A track roller turns on a fixed pin held between two sheet rails. Six such pins go into each robot, 600 a year.

All distances run inward from the outer rail's outer face.

- Outer rail, 0 to 4: a 13.3 mm hole with one flat, 5.35 mm from its centre. The pin is put in from this side.
- Inner rail, 56 to 60: a round 6.3 mm hole. The hull's wall is 9.75 mm further in, but not in line with the pin: the hull's underside is 12.8 mm above the pin's axis.
- Roller: two plastic bushes of 10.03 mm bore, at 6.5 to 16.5 and 43.5 to 53.5. A loose washer of 10.5 mm bore lies between each bush and its rail, and must bear on the rail.
- The pin must not turn with the roller, nor while it is being fastened.
- Worst load: 3,300 N on the roller, in a drop.
- It runs in mud and water without grease.

Mud, water and dry plastic bushes ask for a smooth shaft that does not rust. Stainless 303 gives that and cuts freely on the lathe.

The running part is 9.95 mm across. Each bush passes on 1,650 N at 9.5 mm from the middle of its rail, so the pin sees 1,650 x 9.5 / 96.7 = 162 MPa. The steel yields at about 240 MPa.

A 16 mm head stops on the outer rail. Under it a 13 mm collar with a milled flat, 5.2 mm from the axis, sits in the rail's hole and holds the pin while the nut is tightened. The collar is 3.8 mm long, 0.2 mm less than the rail, so the washer touches the rail and not the collar.

At 56 mm the pin steps down to an M6 end, and that shoulder sets the distance between the rails. The end is 12 mm long: 4 mm for the rail and 8 mm for a lock nut. The wall does not limit it: the nut reaches 5.8 mm up from the axis, which leaves 7 mm to the level of the hull's underside.

CAD program (FreeCAD, mm):

```python
"""Roller pin. z = 0 is the outer rail's outer face and z points outward, so the brief's distances are negative here."""

import FreeCAD as App
import Part
from FreeCAD import Vector

BOGIE_T = 4
BOGIE_W = 60
PIN_D, PIN_HEAD, PIN_HEAD_T, PIN_TAIL = 10, 16, 2.5, 12
PIN_COLLAR, PIN_COLLAR_L, PIN_FLAT = 13, BOGIE_T - 0.2, 5.2  # the flat sits in the outer rail and holds the pin against its nut
PIN_L = BOGIE_W - BOGIE_T


def rims(shape, *places):
    """The round edges at these (diameter, z)."""
    rounds = [e for e in shape.Edges if isinstance(e.Curve, Part.Circle)]
    return [e for d, z in places for e in rounds if abs(2 * e.Curve.Radius - d) < 0.01 and (e.Curve.Center - Vector(0, 0, z)).Length < 0.01]


def stepped(start, *steps):
    """Half the section of a round piece, from z = start through steps of (diameter, end)."""
    points = [Vector(0, 0, start)]
    for d, end in steps:
        points += [Vector(d / 2, 0, points[-1].z), Vector(d / 2, 0, end)]
    points += [Vector(0, 0, steps[-1][1]), points[0]]
    return Part.Face(Part.makePolygon(points))


section = stepped(-PIN_L - PIN_TAIL, (6, -PIN_L), (PIN_D - 0.05, -PIN_COLLAR_L), (PIN_COLLAR, 0), (PIN_HEAD, PIN_HEAD_T))
pin = section.revolve(Vector(0, 0, 0), Vector(0, 0, 1), 360)
pin = pin.makeChamfer(0.7, rims(pin, (6, -PIN_L - PIN_TAIL), (PIN_HEAD, PIN_HEAD_T)))
pin = pin.makeChamfer(0.3, rims(pin, (PIN_D - 0.05, -PIN_L), (PIN_COLLAR, -PIN_COLLAR_L)))
pin = pin.cut(Part.makeBox(PIN_COLLAR, PIN_COLLAR, PIN_COLLAR_L, Vector(-PIN_COLLAR / 2, PIN_FLAT, -PIN_COLLAR_L)))

result = pin
Part.show(result)
```
